Design the outer cover of a toy robot's arm, which shuts in a gear train and is the toy's outermost surface. Datum: front axle; x rearward, y up from it, z outward from the mid-plane.

- The inner half meets it at z = 59.7 along an arch about 165 mm long and 50 mm high, with a step for a lapped edge.
- It must hold eight 2 mm steel gear pins by their outer ends. Two end at z = 69.5: (72.4, 16.5), (92.6, 16.5). Two at 66.8: (61.4, 12.8), (103.4, 12.3). Four at 65.1: (16.7, 3.9), (33.5, 7.7), (50.1, 12.3), (117, 8.4). The gears on them end at z = 65.8, 63.1 and 60.2.
- Six 2.3 × 7 mm tapping screws come from inside: heads at z = 57 at (59.5, 24.9), (66, 1.5), (108, 26.5), (44.4, 0.3); at z = 55 at (132.2, 11.4), (9.5, −6.9).
- Shaft heads end at z = 62.2 at x = 0 and 135; wheels are pressed on against them.
- Nothing beyond z = 82. Parcels squeeze it.

The cover has to fix eight pins in line and still look like a smooth arm. One ABS moulding does both, because all pin seats then come from one core plate and keep their spacing.

Each pin has a boss that ends 0.2 mm past its gear. The seat is 1.97 mm across and grips the pin over 2.9 mm; a lead-in starts the pin straight, and the hole's floor sets its depth. Six more bosses take the screws. Two posts stand 0.3 mm behind the shaft heads and back them while the wheels are pressed on.

The outside rises to a crease at z = 73 over the shoulder, where the gears need most depth, and falls toward both ends. The wall is 1.8 mm at the edge and 2 mm deep under the face. A tongue 1.2 mm high laps the inner half. Raised pads and a shallow seat for a coloured panel are decoration, and all of them release along z.

CAD program (CadQuery, mm):

```python
"""Right outer shell. Y counts from the floor, so the front axle is at y = 32.5; the shell is drawn for the left arm and mirrored at the end, so outward is -Z."""

import math
import cadquery as cq

WALL, DRAFT, BOSS_DRAFT = 1.8, 0.6, 1
TONGUE_OUT, TONGUE_IN, TONGUE_H = 0.94, 1.78, 1.2  # lapped seams, measured in from the skin
SCREW_L = 7
PILOT = 1.9
PILOT_DRAFT = 0.7
BOSS = 4.4
SEAT = 1.5
SCREW_ROOM = 0.55
SIDES = (1, -1)  # left, right
WHEEL_R, WHEELBASE = 32.5, 135
SHOULDER = (82.5, 49)  # x and y of the shoulder's axis, on which the motor's pinion turns
FRONT_AXLE, REAR_AXLE = (0, WHEEL_R), (WHEELBASE, WHEEL_R)
ARM_IN = 55
ARM_SEAM = 59.7
ARM_OUTLINE = [(-19.2, 33.3, 4), (-2.3, 44.5, 45), (50, 59.9, 200), (96, 71.2, 50), (132.5, 55, 55), (151, 33, 6), (141.5, 21.3, 4), (126, 18.2, 2.6), (105, 32.3, 42), (7.6, 19.6, 6), (3.2, 19.7, 0.8), (1.4, 21.2, 0.6), (-4.2, 21.3, 3)]
ARM_BLANK, NOSE_STEP = [*ARM_OUTLINE[:-3], (-2.2, 19.7, 3)], (-7, 3.4, 15, 24)  # the outline without the step under the nose, and where that is cut
ROOF = [(-24, 64, 8, 0.5, 63, 34), (-8, 64.8, 14.5, 0.5, 63.6, 41), (8, 65.6, 21.5, 0.45, 64, 48), (29, 67.6, 30.4, 0.43, 64.2, 54.5), (50, 70.3, 38.6, 0.47, 64.3, 60), (70, 72.4, 42.6, 0.54, 64.4, 65),
        (88, 73, 42.6, 0.58, 64.4, 68.5), (106, 72.2, 39.4, 0.6, 64.2, 66), (123, 69.4, 33.5, 0.42, 63.4, 59), (139, 65.7, 26.5, 0.3, 62.8, 47), (155, 61.6, 19, 0.3, 61, 34)]
RELIEF = 0.6
PANEL_SINK = 0.6
PLATEAU = [(2.6, 23.4, 0.8), (13.5, 30.3, 2), (15.3, 42, 1), (31.5, 47.7, 1), (38.8, 43.3, 2), (48, 40.4, 0.6), (7, 22.7, 0.8)]
LOUVRES = [((60.5, 37), (73, 31.2)), ((66.5, 38.8), (84.5, 31.6)), ((74.5, 40), (93, 31.6)), ((86, 40.6), (101, 30.8)), ((97.5, 39.4), (111.5, 28.6)), ((110.5, 36.2), (122, 24.2))]
PANEL = [(65.2, 63.2, 0.6), (96, 70.8, 49.6), (124.5, 58.1, 0.6), (111.5, 53.6, 0.8), (92, 60.6, 45), (71, 58.2, 0.8)]
PANEL_SEAT = [(63.8, 64.4, 0.6), (96, 72.4, 50), (127.1, 59, 0.6), *PANEL[3:]]  # runs out over the arm's upper edge
ACCESS_R = 11.7
NOSE_TURN = -36
HEEL_TURN = 104
SHOULDER_SCREWS = [(59.5, 57.4), (66, 34), (108, 59)]
ARM_SCREW_SEAT = 57
FOREARM_SCREW = (44.4, 32.8)
MODULE = 0.5
SHIFT = 0.4
GEAR_GAP = 0.1
PINION_Z, FIRST_Z, SECOND_Z, CLUSTER_Z, IDLER_Z, FOREARM_Z, OUTPUT_Z = 8, 32, 36, 10, 46, 35, 34
FORWARD_TURN, FOREARM_RISE = 198.5, 13  # the front train passes between the shoulder's screws, and rises from the front axle
MOTOR_FACE = 58
MOTOR_TURN = 90
CUP_T = 1.5
THRUST = 57
GEAR_W = 2.4
CLUSTER_W = 3.5
IDLER_W = 3
OUTPUT_W = 3.8
LOW_GEARS = THRUST + 0.2
SHAFT_HEAD = LOW_GEARS + OUTPUT_W
FIRST_LOW = MOTOR_FACE + CUP_T + 0.4
PIN_L = 12
IDLER_PIN_L = 10
PIN_GRIP = 2.9
PIN_PRESS = 1.97
AXLE_HEAD_H = 1.2


def polar(at, length, angle):
    return at[0] + length * math.cos(math.radians(angle)), at[1] + length * math.sin(math.radians(angle))


def bearing(a, b):
    return math.degrees(math.atan2(b[1] - a[1], b[0] - a[0]))


def post(at, d, root, tip, draft=BOSS_DRAFT):
    """A boss or core pin along Z that is d across at its tip."""
    high = abs(tip - root)
    return cq.Solid.makeCone(d / 2 + high * math.tan(math.radians(draft)), d / 2, high, cq.Vector(*at, root), cq.Vector(0, 0, math.copysign(1, tip - root)))


def pilot(at, mouth, floor):
    """A tapping screw's cored hole with its lead-in."""
    way, tip = math.copysign(1, floor - mouth), PILOT - 2 * abs(floor - mouth) * math.tan(math.radians(PILOT_DRAFT))
    return [post(at, tip, mouth, floor, PILOT_DRAFT), post(at, PILOT - 0.2, mouth - way * 0.1, mouth + way * 0.4, 45)]


def outline(corners, z, inset=0.0):
    """A clockwise polygon with rounded corners (x, y, radius), moved in by inset."""
    points, arcs = [cq.Vector(x, y, z) for x, y, _ in corners], []
    for k, (p, corner) in enumerate(zip(points, corners)):
        a, b = (p - points[k - 1]).normalized(), (points[(k + 1) % len(points)] - p).normalized()
        side, half = math.copysign(1, b.cross(a).z), a.getAngle(b) / 2
        r = max(corner[2] - side * inset, 0.3)
        centre = p + (b - a).normalized() * ((r + side * inset) / math.cos(half))
        arcs.append([centre + way * r for way in (cq.Vector(-a.y, a.x, 0) * side, (a - b).normalized(), cq.Vector(-b.y, b.x, 0) * side)])
    return cq.Wire.assembleEdges([e for one, two in zip(arcs, arcs[1:] + arcs[:1]) for e in (cq.Edge.makeThreePointArc(*one), cq.Edge.makeLine(one[2], two[0]))])


def slab(corners, z0, z1, inset=0.0, draft=1.0):
    """An outline raised from z0 to z1, narrowing by its draft."""
    if not draft:
        return cq.Solid.extrudeLinear(outline(corners, z0, inset), [], cq.Vector(0, 0, z1 - z0))
    return cq.Solid.makeLoft([outline(corners, z0, inset), outline(corners, z1, inset + abs(z1 - z0) * math.tan(math.radians(draft)))], True)


def group(solids):
    return cq.Workplane(obj=cq.Compound.makeCompound(solids))


def centres(a, b, shift=0.0):
    return MODULE * ((a + b) / 2 + shift) + GEAR_GAP


def spanning(a, near, b, far):
    """Where a gear stands that meshes with those at a and at b."""
    span = math.dist(a, b)
    return polar(a, near, bearing(a, b) + math.degrees(math.acos((span**2 + near**2 - far**2) / (2 * span * near))))


REAR_FIRST, FRONT_FIRST = (polar(SHOULDER, centres(PINION_Z, FIRST_Z), MOTOR_TURN - 90 * s) for s in SIDES)
REAR_SECOND = polar(REAR_FIRST, centres(CLUSTER_Z, SECOND_Z), bearing(REAR_FIRST, REAR_AXLE))
FRONT_SECOND = polar(FRONT_FIRST, centres(CLUSTER_Z, SECOND_Z), FORWARD_TURN)
IDLER_AT = spanning(REAR_SECOND, centres(CLUSTER_Z, IDLER_Z), REAR_AXLE, centres(IDLER_Z, OUTPUT_Z, -SHIFT))
FOREARM_PITCH = centres(FOREARM_Z, FOREARM_Z, -2 * SHIFT)
FOREARM_AT = [polar(FRONT_AXLE, centres(FOREARM_Z, OUTPUT_Z, -SHIFT) + k * FOREARM_PITCH, FOREARM_RISE) for k in (1, 0)]
FOREARM_AT = [spanning(FOREARM_AT[0], FOREARM_PITCH, FRONT_SECOND, centres(CLUSTER_Z, FOREARM_Z)), *FOREARM_AT]
AXLES, FIRSTS, SECONDS, IDLERS = [REAR_AXLE, FRONT_AXLE], [REAR_FIRST, FRONT_FIRST], [REAR_SECOND, FRONT_SECOND], [IDLER_AT, *FOREARM_AT]
CUP_PIN, LOW_PIN, IDLER_PIN = MOTOR_FACE - 0.5, THRUST - 2.2, THRUST - 1.9
GEAR_PINS = [(at, CUP_PIN, FIRST_LOW + CLUSTER_W + GEAR_W, PIN_L) for at in FIRSTS] + [(at, LOW_PIN, LOW_GEARS + CLUSTER_W + GEAR_W, PIN_L) for at in SECONDS]
IDLER_PINS = [(at, IDLER_PIN, LOW_GEARS + IDLER_W, IDLER_PIN_L) for at in IDLERS]
ARM_SCREWS = [*SHOULDER_SCREWS, FOREARM_SCREW]
END_SCREWS = polar(REAR_AXLE, ACCESS_R, HEEL_TURN), polar(FRONT_AXLE, ACCESS_R, NOSE_TURN)  # keep the gearbox shut when a wheel is pulled
PINS = GEAR_PINS + IDLER_PINS


def roof(sink=0.0):
    """All that lies under the arm's creased outer face."""
    wires = []
    for x, ridge, crease_y, slope, edge, edge_y in ROOF:
        span = edge_y - crease_y
        lean, reach = 0.3 * (ridge - edge) / span, span + 7
        low, crease = cq.Vector(x, crease_y - 22, ridge - 22 * slope - sink), cq.Vector(x, crease_y, ridge - sink)
        end = crease + cq.Vector(0, reach, -lean * reach - 0.7 * (ridge - edge) * (reach / span) ** 2)
        path = [end, cq.Vector(x, end.y, 45 - sink), cq.Vector(x, low.y, 45 - sink), low, crease]
        curve = cq.Edge.makeBezier([crease, crease + cq.Vector(0, reach / 2, -lean * reach / 2), end])
        wires.append(cq.Wire.assembleEdges([curve, *(cq.Edge.makeLine(p, q) for p, q in zip(path, path[1:]))]))
    return cq.Workplane(obj=cq.Solid.makeLoft(wires))


def arm_lap(outer, inner, high):
    """The tongue of the lapped seam."""
    return cq.Solid.extrudeLinear(outline(ARM_OUTLINE, ARM_SEAM, outer), [outline(ARM_OUTLINE, ARM_SEAM, inner)], cq.Vector(0, 0, -high))


def pin_seat(at, mouth, floor):
    """A pin's hole: a long lead-in, and the straight seat that grips."""
    r, start = PIN_PRESS / 2, floor - PIN_GRIP
    points = [(0, mouth), (r + 0.2, mouth), (r, start), (r, floor), (0, floor)]
    return cq.Workplane("XZ", origin=(*at, 0)).polyline(points).close().revolve(360, (0, 0, 0), (0, 1, 0)).val()


def outer_shell():
    shell = cq.Workplane(obj=slab(ARM_BLANK, ARM_SEAM, 76)).intersect(roof())
    shell = shell.edges().filter(lambda e: e.geomType() == "BSPLINE" and e.BoundingBox().zmin > ARM_SEAM + 0.3).fillet(1)

    x0, x1, y0, y1 = NOSE_STEP
    step = cq.Workplane("XY", origin=(x0, y0, ARM_SEAM - 1)).box(x1 - x0, y1 - y0, 78 - ARM_SEAM, centered=False)
    shell = shell.cut(step.cut(cq.Workplane(obj=slab(ARM_OUTLINE, ARM_SEAM, 76))))

    slope = cq.Location(cq.Plane((8, 24, 65.6), (1, 0, 0.12), (-0.12, 0.09, 1))) * cq.Location(cq.Vector(-8, -24, 0))
    plateau = slab(PLATEAU, -1.2, 2.2, -1.2, 35).moved(slope)
    shell = shell.union(cq.Workplane(obj=plateau).intersect(roof(-RELIEF)))  # raised plate on the forearm
    pads = [slab([(*a, 0.8), (*c, 0.8), (*d, 0.8), (*b, 0.8)], ARM_SEAM + 2, 76, 0.5, 0) for (a, b), (c, d) in zip(LOUVRES, LOUVRES[1:])]
    shell = shell.union(group(pads).intersect(roof(-RELIEF)))  # five pads over the arch
    shell = shell.cut(cq.Workplane(obj=slab(PANEL_SEAT, ARM_SEAM, 76, 0, 0)).cut(roof(PANEL_SINK)))  # seat of the shoulder panel
    shell = shell.cut(cq.Workplane(obj=slab(ARM_OUTLINE, ARM_SEAM - 1, 76, WALL)).intersect(roof(2)))  # the room inside
    shell = shell.union(cq.Workplane(obj=arm_lap(TONGUE_OUT, TONGUE_IN, TONGUE_H)))

    bosses = [post(at, BOSS, 75, ARM_SCREW_SEAT + SEAT) for at in ARM_SCREWS] + [post(at, 4.2, 75, top + 0.2) for at, _, top, _ in PINS]
    bosses += [post(at, 3, 75, SHAFT_HEAD + AXLE_HEAD_H + 0.3) for at in AXLES] + [post(at, BOSS, 75, ARM_IN + WALL) for at in END_SCREWS]
    wheel = post(FRONT_SECOND, MODULE * SECOND_Z + 1.3, ARM_SEAM, LOW_GEARS + CLUSTER_W + GEAR_W + 0.2, DRAFT)  # passes close to the next pin's boss
    shell = shell.union(group(bosses).intersect(roof(1.3)).cut(cq.Workplane(obj=wheel)))  # for screws and gear pins, and to back each shaft while its hub is pressed on

    holes = [hole for at in ARM_SCREWS for hole in pilot(at, ARM_SCREW_SEAT + SEAT, ARM_SCREW_SEAT + SCREW_L + SCREW_ROOM)]
    holes += [hole for at in END_SCREWS for hole in pilot(at, ARM_IN + WALL, ARM_IN + SCREW_L + SCREW_ROOM)]
    shell = shell.cut(cq.Workplane().newObject(holes))
    return shell.cut(cq.Workplane().newObject([pin_seat(at, top, end + long) for at, end, top, long in PINS]))


result = outer_shell().mirror("XY")
```
